This part holds a 0.8 kg spur pinion on the end of a servo motor's shaft that points downward inside a robot's grease-filled gear room. An M8 screw in the shaft's end pulls it against a ledge in the pinion: the ledge starts at the 28 mm shaft bore, whose edge has a 0.5 mm chamfer, and lies at the bottom of a 36 mm recess. The shaft stops 1 mm short of the ledge. The screw's head is 13 mm across and its clamp force is 5 kN; the teeth give no thrust, but the drive reverses constantly. Yearly need: 400.

The washer has to bridge from the screw head to the ledge without dishing. At 34 mm outside it drops into the 36 mm recess with 1 mm all round and overlaps the shaft bore by 3 mm a side. The hole is 9 mm, the normal clearance for M8.

Thickness follows from bending. The force passes from a mean radius of 5.5 mm under the head to 15.5 mm on the ledge, so the ring's section carries 5,000 x 10 / 2π = 8,000 N·mm. A section 12.5 mm wide and 5 mm thick sees about 150 MPa on average, but in so wide a ring the stress peaks at the hole's edge: 6 x 8,000 / (5² x 4.5 x ln(17 / 4.5)) = 320 MPa. Normalised C45 yields at about 305 MPa, so that edge may just give. The washer dishes only when the whole section yields, at 305 x 12.5 x 5² / 4 = 23,800 N·mm, three times the load. At 3 mm that would be 8,600 N·mm, with almost nothing in hand.

It is turned and parted from bar, with the outer edges broken by 0.5 mm. The faces stay flat, so either side can go against the pinion.

The model, in CadQuery:

```python
"""Large washer."""

import cadquery as cq

CLEARANCE = {3: 3.4, 4: 4.5, 5: 5.5, 6: 6.6, 8: 9, 10: 11, 12: 13.5, 16: 17.5}
LEAD_IN = 0.5

result = (
    cq.Workplane("XY")
    .circle(34 / 2)
    .extrude(5)
    .faces("<Z or >Z")
    .edges()
    .chamfer(LEAD_IN)
    .faces(">Z")
    .workplane(origin=(0, 0, 5))
    .hole(CLEARANCE[8])
)
```
